A fixed gear pin in a mini servo, hardened steel, 1.0 mm in diameter, ends in the roof of an ABS cover. At stall the pin's end pushes sideways with 44 N, too much for the plastic alone. We need a piece between the two.

Datum is the roof's inner face, on the pin's axis. The pin reaches 0.7 mm past it. The roof leaves you 0.9 mm of depth and 3 mm across. The cover, with your piece already in it, is lowered onto the pin during assembly. A steel gear turns on the pin just below and may touch your lower face. The surroundings are greased, −10 to 50 °C. We need 50,000 a year.

The pin alone would press on the ABS with 44 / (1 × 0.7) = 63 MPa, beyond what it can bear. A ring of 2.5 mm outside and 0.8 mm long spreads that to 44 / (2.5 × 0.8) = 22 MPa, or about 28 once the chamfers are taken off.

Brass C360 turns fast from bar, in one chucking, and is a kind face for the steel gear to rub on. A round broach sizes the bore to 1.01 mm, a slip fit, because the cover has to go on over the pin without force.

Both outer edges have a 0.08 mm chamfer; the upper one starts the ring squarely in its pocket. The bore is chamfered at the lower end only, where the pin enters.

The model, in build123d:

```python
"""Pin bush. Upper seat of the long pin"""

from build123d import *

LONG_PIN_D = 1
PIN_SLIP = 0.01  # in the upper seats
PIN_BUSH_D, PIN_BUSH_L = 2.5, 0.8  # spreads the load of the last mesh in the cover
GEAR_CHAMFER = 0.08
ON_FLOOR = (Align.CENTER, Align.CENTER, Align.MIN)


def edges_at(part, z):
    return ShapeList(e for e in part.edges() if abs(e.bounding_box().min.Z - z) < 1e-4 and abs(e.bounding_box().max.Z - z) < 1e-4)


with BuildPart() as bush:
    Cylinder(PIN_BUSH_D / 2, PIN_BUSH_L, align=ON_FLOOR)
    chamfer(edges_at(bush, PIN_BUSH_L), GEAR_CHAMFER)
    Hole((LONG_PIN_D + PIN_SLIP) / 2)
    chamfer(edges_at(bush, 0), GEAR_CHAMFER)

result = bush.part
```
